This panel closes the left flank of a demolition robot's body between its fender and its hood, and keeps rubble off a valve bank whose coils run warm. Take as datum the rear lower corner, level with the fender's top, with the body's widest plane as zero across.

The rear wall's inner face is at 0 mm. The fender's edge lies 53 mm inboard at height 0. The hood's lower edge meets the panel at 163 mm height, in the widest plane. A hood rail, 8 mm thick, laps the inside from 143 mm height upward, between 13 and 1,029 mm. At the front a slanting nose panel runs from 1,037 mm in the widest plane to 1,342 mm, 55 mm inboard. The valve bank stands behind, from 259 to 575 mm. The panel takes knocks and, through the rail, a person's 1 kN on the hood. Build rate: 60 a year.

The flank must go from the fender's edge out to the hood's plane, so one sheet with one crease does it. It is laser-cut from 3 mm S355, bent on the brake with a 4 mm inside radius, and welded in along its lower edge and both ends.

The upper 77 mm stands upright, which gives the hood rail a flat face to be welded to. Below, the skirt slopes inward to the fender, 33° off the upright. The crease also stiffens the long panel against knocks.

The front edge of the skirt is cut on the slant, so that it meets the nose panel in a welded corner. Two rows of eight 15 mm holes, 28 cm² in all, let warm air out beside the valve coils. They sit in the upright strip, higher than the coils, because warm air rises. Grit doesn't decide it: the skirt overhangs, so none would settle on its outside either.

The model, in FreeCAD:

```python
"""Left lower side, drawn where it stands in the machine: x forward, y to the left, z up.
The brief's datum, the rear lower corner in the widest plane, lies at (-682, 370, 489)."""

import math
import FreeCAD as App
import Part
from FreeCAD import Vector

WELD_GAP = 0.4
FENDER_Z = 489
BODY_X = (-685, 660)
BODY_Y = 370
NOSE_X = 355
NOSE_Y = 315
SKIN_T = 3
CREASE_Z = 575
SEAM_Z = 652
VENT_X = -442

radius = 4  # inside the bend
rear, front = BODY_X[0] + SKIN_T, BODY_X[1]

# outward normals of the side, the skirt below it and the cheek welded on in front
bend = math.atan2(BODY_Y - NOSE_Y, CREASE_Z - FENDER_Z)
side_normal = Vector(0, 1, 0)
skirt_normal = Vector(0, math.cos(bend), -math.sin(bend))
cheek_normal = Vector(BODY_Y - NOSE_Y, front - NOSE_X, 0)


def weld_back(normal):
    """How far a panel stays back from its sharp corner with the cheek."""
    return SKIN_T * math.tan(normal.getAngle(cheek_normal) / 2) + WELD_GAP / 4


# side with the bend at its foot, as a section extruded forward
bend_back = (radius + SKIN_T) * math.tan(bend / 2)
side_front = NOSE_X - weld_back(side_normal)


def on_bend(r, angle):
    return Vector(rear,
                  BODY_Y - SKIN_T - radius + r * math.cos(angle),
                  CREASE_Z + bend_back - r * math.sin(angle))


outer = [on_bend(radius + SKIN_T, a) for a in (0, bend / 2, bend)]
inner = [on_bend(radius, a) for a in (0, bend / 2, bend)]
top_outer = Vector(rear, BODY_Y, SEAM_Z)
top_inner = Vector(rear, BODY_Y - SKIN_T, SEAM_Z)
section = Part.Wire([
    Part.LineSegment(top_outer, outer[0]).toShape(),
    Part.Arc(*outer).toShape(),
    Part.LineSegment(outer[2], inner[2]).toShape(),
    Part.Arc(inner[2], inner[1], inner[0]).toShape(),
    Part.LineSegment(inner[0], top_inner).toShape(),
    Part.LineSegment(top_inner, top_outer).toShape(),
])
side = Part.Face(section).extrude(Vector(side_front - rear, 0, 0))

# skirt, from the bend down to the fender
slope = math.hypot(BODY_Y - NOSE_Y, CREASE_Z - FENDER_Z)
run = front - NOSE_X
skirt_back = weld_back(skirt_normal) * math.hypot(run, slope) / slope
upper_front = NOSE_X + run * bend_back / slope - skirt_back
lower_front = front - skirt_back
corners = [
    outer[2],
    Vector(rear, NOSE_Y, FENDER_Z),
    Vector(lower_front, NOSE_Y, FENDER_Z),
    Vector(upper_front, outer[2].y, outer[2].z),
]
skirt = Part.Face(Part.makePolygon(corners + corners[:1])).extrude(skirt_normal * -SKIN_T)

part = side.fuse(skirt).removeSplitter()

holes = [Part.makeCylinder(15 / 2, SKIN_T + 2, Vector(VENT_X + 36 * k, BODY_Y + 1, z), Vector(0, -1, 0))
         for k in range(8) for z in (596, 620)]
part = part.cut(Part.makeCompound(holes))

result = part
Part.show(result)
```
